On top of a sliding block, 66 mm wide and 55 long, we need a plate that carries a small lift. Origin: middle of the block's front top edge; y runs rearward.

The block has M3 threads at x ±9, y 6.5 and 34.5, and 3 mm pins standing up 5 mm at (-8, 13.5) and (8, 41.5). A nut's flange, screwed to its rear face, rises 0.5 mm above the top between x -3.6 and 3.6. On the plate stand:
- a rail column, 36 x 10 mm, centred at (0, -13.5), M4 threads at x ±7, pins at x ±14;
- an air cylinder, 25 mm square, at (-40, 32.5), M4 threads on a 15.5 mm square, pushing down with 62 N;
- a spring pedestal, 13 mm, M3 thread, at (-27.5, 10.5);
- circuit board posts, M3 studs, at x 38 and 68, y -7.5 and 39.5;
- cable clamp posts, M3 studs, at x 39.5 and 66.5, y 74.5.

All threads in the standing parts face down. With the lift down, its hose joint, 10 mm across, ends 7.5 mm above the block's top at (0, 32.5). Clean air, 300 a year.

Everything stands on one level, so a flat plate with arms does the job: 6061 aluminium, 6 mm thick, milled in outline with 3.5 mm corners.

The cylinder hangs over the block's left edge. Its centre is 7 mm outside, so 62 N bends the plate with 434 N mm. Even with both screw heads taken out of that section, stress is about 4 MPa.

Two of the cylinder's screws, and the pedestal's, come out right above the block. Their heads are therefore countersunk flush into the underside. The column stands in front of the block, where ordinary M4 heads have room below.

The screws into the block are sunk 3.5 mm from above. For the block's pins there is one round hole, and one slot that points at it, so the plate is located without needing an exact pin spacing. The column's own pins are pressed into the plate. A tail at the rear right reaches back to the cable clamp.

Behind the cylinder, the plate ends at y 54.5, 0.5 mm short of the block's rear face. Flush with that face, it would have no gap to the nut's flange, and an edge only 0.1 mm too far back could keep the plate from seating.

The part in CadQuery (millimetres):

```python
"""Carriage plate. Its left side carries the cylinder and the balance spring, a tail at the rear the ribbon's moving clamp.

The underside is z = 0. The origin lies 42.5 behind the block's front edge, so the brief's y is this program's y plus 42.5.
"""

import math

import cadquery as cq

SIDES = (-1, 1)
CLEARANCE = {2.5: 2.9, 3: 3.4, 4: 4.5, 5: 5.5}
COUNTERBORE = {2.5: 5, 3: 6, 4: 8, 5: 10}
SUNK_HEAD = 2.24  # head diameter over thread diameter, ISO 10642
DOWEL_D = 3
DOWEL_SLOT_L = 4  # for the second of the block's pins
PRESS_FIT = 0.02
DOWEL_PRESS_D = DOWEL_D - PRESS_FIT
EDGE_BREAK = 0.3
CORNER_R = 3.5
BASE_T = 10
SHORT_POST_H = 89
SHELF_Z = BASE_T + SHORT_POST_H
SHELF_FRONT = -86
CHUCK_Y = -10  # the cylinder's middle
SLIDE_RANGE = (-2.5, 27.5)  # between the hard stops
STOP_OUT = 9
STOP_L = 50
BUSH_L = 55
CARRIAGE_Z = 114
CARRIAGE_H = 35
CARRIAGE_FRONT = SHELF_FRONT - STOP_OUT + STOP_L - SLIDE_RANGE[0]
CARRIAGE_REAR = CARRIAGE_FRONT + BUSH_L
PLATE_Z, PLATE_T, PLATE_SINK = CARRIAGE_Z + CARRIAGE_H, 6, 3.5
PLATE_TOP = PLATE_Z + PLATE_T
PLATE_SCREWS = [(side * 9, y) for side in SIDES for y in (-36, -8)]
PLATE_DOWELS, PLATE_LEFT, PLATE_EAR_W = [(-8, -29), (8, -1)], -36, 28
PLATE_REAR = CARRIAGE_REAR - 0.5  # clear of the nut's flange, which rises above the block's top
CYLINDER_X = -40
CYLINDER_PITCH = 15.5
CYLINDER_HOLES = [(i * CYLINDER_PITCH / 2, j * CYLINDER_PITCH / 2) for i in SIDES for j in SIDES]
BACK_Y = -23
BACK_T = 8
BACK_FRONT = BACK_Y - BACK_T
GUIDE_H = 10
RAIL_Y = CHUCK_Y + BACK_FRONT - GUIDE_H
LIFT_COLUMN, LIFT_COLUMN_SCREW_X, LIFT_COLUMN_DOWEL_X = (36, 10, 76), 7, 14
LIFT_COLUMN_Y = RAIL_Y - LIFT_COLUMN[1] / 2
CARRIAGE_BOARD_X = (34, 72)
CARRIAGE_BOARD_SCREWS = [(x, y) for x in (38, 68) for y in (-50, -3)]
SPRING_AT = (-27.5, -22)  # from (0, CHUCK_Y)
RIBBON_X = 53
RIBBON_CLAMP = (34, 10, 3)
RIBBON_SCREW_X = 13.5
RIBBON_FEET = [(RIBBON_X, 14, SHELF_Z), (RIBBON_X, 32, PLATE_TOP)]  # under the fixed and the moving clamp
RIBBON_STANDOFFS = [(x + side * RIBBON_SCREW_X, y, z) for x, y, z in RIBBON_FEET for side in SIDES]


def on_top(piece, points):
    return piece.faces(">Z").workplane(origin=(0, 0, 0)).pushPoints(points)


def countersunk(piece, points, m):
    """Countersunk holes from below, where the workplane's y points to the front."""
    below = piece.faces("<Z").workplane(origin=(0, 0, 0)).pushPoints([(x, -y) for x, y in points])
    return below.cskHole(CLEARANCE[m], SUNK_HEAD * m, 90)


def dowel_hole_and_slot(piece, first, second):
    """The hole locates the piece. The slot points at it, so that the second pin only sets the angle, whatever their distance strays."""
    piece = on_top(piece, [first]).hole(DOWEL_D)  # H7
    angle = math.degrees(math.atan2(second[1] - first[1], second[0] - first[0]))
    return on_top(piece, [second]).slot2D(DOWEL_SLOT_L, DOWEL_D, angle).cutThruAll()  # H9 across


LIFT_COLUMN_SCREWS = [(side * LIFT_COLUMN_SCREW_X, LIFT_COLUMN_Y) for side in SIDES]
LIFT_COLUMN_DOWELS = [(side * LIFT_COLUMN_DOWEL_X, LIFT_COLUMN_Y) for side in SIDES]
CYLINDER_SCREWS = [(CYLINDER_X + x, CHUCK_Y + y) for x, y in CYLINDER_HOLES]
SPRING_GUIDE_SCREWS = [(SPRING_AT[0], CHUCK_Y + SPRING_AT[1])]

front, right, left, ear = RAIL_Y - LIFT_COLUMN[1], CARRIAGE_BOARD_X[1], CYLINDER_X - PLATE_EAR_W / 2, CHUCK_Y - PLATE_EAR_W / 2
tail_left, tail_end = RIBBON_X - RIBBON_CLAMP[0] / 2, RIBBON_FEET[1][1] + RIBBON_CLAMP[1] / 2
plate = (
    cq.Workplane("XY")
    .polyline([(PLATE_LEFT, front), (right, front), (right, tail_end), (tail_left, tail_end), (tail_left, PLATE_REAR),
               (left, PLATE_REAR), (left, ear), (PLATE_LEFT, ear)])
    .close()
    .extrude(PLATE_T)
    .edges("|Z").fillet(CORNER_R)
    .faces("|Z").edges().chamfer(EDGE_BREAK)
)
plate = on_top(plate, PLATE_SCREWS).cboreHole(CLEARANCE[3], COUNTERBORE[3], PLATE_SINK)
plate = on_top(plate, LIFT_COLUMN_SCREWS).hole(CLEARANCE[4])
plate = dowel_hole_and_slot(plate, *PLATE_DOWELS)
plate = on_top(plate, LIFT_COLUMN_DOWELS).hole(DOWEL_PRESS_D)
plate = countersunk(plate, CYLINDER_SCREWS, 4)
plate = countersunk(plate, SPRING_GUIDE_SCREWS, 3)
plate = on_top(plate, CARRIAGE_BOARD_SCREWS + [(x, y) for x, y, z in RIBBON_STANDOFFS[2:]]).hole(3)  # M3

result = plate
```
